A crane moves our 1,170 kg welding positioner. I need an eye for the outer faces of its 20 mm side plates, two on each plate, so 600 a year.

The plates' tops are at 805 mm, and a deck lies on them with its edge flush with their outer faces. Slings must rise past that edge. You may reach 180 mm outward, but stay below the deck.

For a full lift, the two rear eyes share the load with slings round the rails' front ends, under a spreader 1,200 mm wide. The centre of mass lies 484 mm ahead of the rear eyes and 500 mm behind the front slings. Each rear eye therefore takes 1,170 x 500/984 / 2 = 297 kg, or 2.9 kN, nearly straight up. All four eyes together lift only the bare frame with its tilt drive. Soft slings may be threaded directly through the eye.

A sling should hang free of the deck, so the eye stands out crosswise from the side plate. Its 50 mm hole is centred 45 mm out, which puts the hole's inner edge 20 mm clear of the deck.

I use 15 mm S235 plate, laser-cut and welded on. The ring is 20 mm wide round the hole: 2.9 kN over two sections of 20 x 15 mm, each 258 mm² with its corners rounded, is under 6 MPa, which leaves plenty for a jerk of the crane.

The pull tries to turn the eye upward and opens the lower end of its weld. The root therefore runs 83 mm below the hole's centre and 45 mm above it, 128 mm in all. Bending there is 2.9 kN x 45 mm = 131 N m, or 3 MPa. A straight flank leads from the ring down to the root's end.

The eyes are tumbled before welding, which takes off the laser's burr but rounds the edges by only some tenths of a millimetre. A loaded soft sling could still be cut on them, so both edges of the hole and of the eye's outside are first milled to a radius of 7 mm, about the thickness of a 1-tonne sling. The rounding runs out at the root, and the weld follows it round both ends.

CAD program (CadQuery, mm):

```python
"""Lifting eye. Its root is on x = 0, its hole on y = 0."""

from math import atan2, cos, degrees, radians, sin
import cadquery as cq

EYE_T = 15
EYE_R = 45
EYE_HOLE = 50
EYE_DROP = 83
EYE_EDGE_R = 7  # about a soft sling's thickness, so that the edges don't cut it


def polar(r, angle):
    return r * cos(radians(angle)), r * sin(radians(angle))


lean = 2 * degrees(atan2(EYE_R, EYE_DROP))
dx, dy = polar(EYE_R, -lean)
touch = (EYE_R + dx, dy)

eye = (
    cq.Workplane("XY")
    .moveTo(EYE_R, EYE_R)
    .lineTo(0, EYE_R)
    .lineTo(0, -EYE_DROP)
    .lineTo(*touch)
    .threePointArc((2 * EYE_R, 0), (EYE_R, EYE_R))
    .close()
    .moveTo(EYE_R, 0)
    .circle(EYE_HOLE / 2)
    .extrude(EYE_T / 2, both=True)
    .faces("|Z")
    .edges("not <X")  # all but the root's, which are welded
    .fillet(EYE_EDGE_R)
)

result = eye
```
